- Job: shield a slope mower's engine at the front and carry two lamps.
- Datum: the front face of the 2 mm rail that caps the crossbeam, and the side walls' top, on the centre line.
- Crossbeam: M6 threads 150 either side, 15 down.
- Walls: M6 threads 309 back, 284 either side.
- Starter: upright axis 322 back, radius 109 over its feet, rising to 150 up; it must stand free.
- Engine shroud: up to 97 high, reaching forward to 77 back.
- Lamps: 156 mm long, centred 174 either side, bracket feet 206 apart with M6 bolts, aimed ahead; a rocker switch between them.
- Exhaust: 24 mm pipe, 112 to the right and 55 down, blowing forward.
- Guard posts: 341 either side; the guard's 25 mm cross bar runs over the cover 156 back, its underside 136 up.
- Heat, rain and branches; 300 a year.

The cover spans from the wall tops over the engine to the crossbeam. I fold it from one 1.5 mm DC01 sheet with four bends, 622 mm wide, which leaves 30 mm to each guard post.

The flat top is 125 mm up, well over the shroud and 11 mm under the guard's cross bar. An arc cut forward to 189 mm back clears the starter by 24 mm, and the rear leg is open in the middle, so hot air gets out. Ahead of the top, a face sloping 19 degrees carries the lamps, with their feet 71 and 277 mm from the centre, two 10 mm lead holes and the switch's 19.2 × 12.9 mm cut-out.

The apron ends 30 mm below the wall tops, 13 mm above the exhaust pipe. Its bolts go through the rail into the crossbeam.

CAD program (CadQuery, mm):

```python
"""Front cover. x points forward, y left and z up; the brief's datum lies at x = 472, z = 305."""

import math
import cadquery as cq

SIDES = (-1, 1)  # right, left
CLEAR = {3: 3.4, 4: 4.5, 5: 5.5, 6: 6.6, 8: 9, 10: 11, 12: 13}
WALL_TOP = 305
WALL_FRONT = 470
FOOT_Y = 284
CROSS_TUBE = (30, 3)
CROSS_Z = WALL_TOP - CROSS_TUBE[0] / 2
APRON_BOLT_Y = 150
COVER_T = 1.5
WELL_Y = 150
WELL_FRONT = 283
LEG_Y = 236
NOSE_T = 2
APRON_X = WALL_FRONT + NOSE_T + COVER_T
FRONT_COVER = [(148, WALL_TOP + COVER_T), (184, WALL_TOP + COVER_T), (221, 430), (388, 430), (APRON_X, 401), (APRON_X, 275)]
FRONT_COVER_Y, FRONT_COVER_FOOT, APRON_Y = 311, 163, 200
LAMP_AT = 52
LAMP_Y = 174
LAMP_FEET = 103


def beside(points, gap):
    """The line that runs gap to the left of the given one."""
    line = [cq.Vector(*p) for p in points]
    lefts = [cq.Vector(0, 0, 1).cross(b - a).normalized() for a, b in zip(line, line[1:])]
    pairs = zip(lefts[:1] + lefts, lefts + lefts[-1:])
    return [(p + (a + b) * (gap / (1 + a.dot(b)))).toTuple()[:2] for p, (a, b) in zip(line, pairs)]


def facet(p, q):
    """The plane of a sheet that runs from p to q in side view: u along it, v across the machine."""
    along = cq.Vector(q[0] - p[0], 0, q[1] - p[1]).normalized()
    return cq.Plane((p[0], 0, p[1]), along, along.cross(cq.Vector(0, 1, 0)))


def block(x0, x1, y0, y1, z0, z1):
    return cq.Workplane("XY", origin=(x0, y0, z0)).box(x1 - x0, y1 - y0, z1 - z0, centered=False)


def holes(plane, places, d, reach=8):
    """Cutters for through holes in sheet."""
    return cq.Workplane(plane).pushPoints(places).circle(d / 2).extrude(reach, both=True)


def round_edges(body, centres, r):
    """Fillets the edges whose middles lie at the given points."""
    edges = [body.edges(cq.selectors.NearestToPointSelector(c)).val() for c in centres]
    return body.newObject(edges).fillet(r)


LAMP_FACE = facet(*FRONT_COVER[3:5])
LAMP_BOLTS = [s * LAMP_Y + v * LAMP_FEET for s in SIDES for v in SIDES]
LAMP_LEAD_AT, GROMMET_D, ROCKER = LAMP_AT - 10, 10, (19.2, 12.9)  # the standard cut-out of a small rocker switch

toe, heel, crease, brow, nose, _ = FRONT_COVER
leg, rise, run, wide = facet(heel, crease), math.dist(heel, crease), math.dist(brow, nose), FRONT_COVER_Y

# folded sheet
inside = beside(FRONT_COVER, -COVER_T)
cover = cq.Workplane("XZ").polyline(FRONT_COVER + inside[::-1]).close().extrude(wide, both=True)
cover = round_edges(cover, [(x, 0, z) for x, z in (inside[1], crease, brow, nose)], 2 * COVER_T)
cover = round_edges(cover, [(x, 0, z) for x, z in [heel] + inside[2:5]], COVER_T)

# well, and the opening between the legs
cover = cover.cut(block(toe[0] - 1, crease[0] + 5, -WELL_Y, WELL_Y, WALL_TOP - 1, crease[1] + 1))
cover = cover.cut(
    cq.Workplane("XY", origin=(0, 0, crease[1] - 3))
    .moveTo(crease[0] + 5, -(WELL_Y - 10))
    .threePointArc((WELL_FRONT, 0), (crease[0] + 5, WELL_Y - 10))
    .close()
    .extrude(4)
)
cover = cover.cut(
    cq.Workplane(leg)
    .workplane(offset=-3)
    .polyline([(-5, -LEG_Y), (8, -LEG_Y), (rise - 8, -WELL_Y), (rise - 8, WELL_Y), (8, LEG_Y), (-5, LEG_Y)])
    .close()
    .extrude(4)
)
cover = cover.cut(block(toe[0] - 1, heel[0] + 4, -LEG_Y, LEG_Y, WALL_TOP - 1, WALL_TOP + 6))
cover = cover.edges("|Z").edges("<X").fillet(13)

# apron, narrower than the cover
for s in SIDES:
    cover = cover.cut(
        cq.Workplane(LAMP_FACE)
        .workplane(offset=-140)
        .center(run + 27.5, s * (APRON_Y + wide + 5) / 2)
        .rect(65, wide + 5 - APRON_Y)
        .extrude(142)
    )
corners = [LAMP_FACE.toWorldCoords((run - 5, s * wide, -COVER_T / 2)).toTuple() for s in SIDES]
cover = round_edges(cover, corners, 8)

# holes
foot_plane = cq.Plane((0, 0, WALL_TOP), (1, 0, 0), (0, 0, 1))
apron_plane = cq.Plane((APRON_X, 0, 0), (0, 1, 0), (1, 0, 0))
cover = cover.cut(holes(foot_plane, [(FRONT_COVER_FOOT, s * FOOT_Y) for s in SIDES], CLEAR[6]))
cover = cover.cut(holes(apron_plane, [(s * APRON_BOLT_Y, CROSS_Z) for s in SIDES], CLEAR[6]))
cover = cover.cut(holes(LAMP_FACE, [(LAMP_AT, y) for y in LAMP_BOLTS], CLEAR[6]))
cover = cover.cut(holes(LAMP_FACE, [(LAMP_LEAD_AT, s * LAMP_Y) for s in SIDES], GROMMET_D))  # the lamps' leads
cover = cover.cut(
    cq.Workplane(LAMP_FACE).workplane(offset=-3).center(LAMP_AT, 0).rect(ROCKER[1], ROCKER[0]).extrude(4)
)

result = cover
```
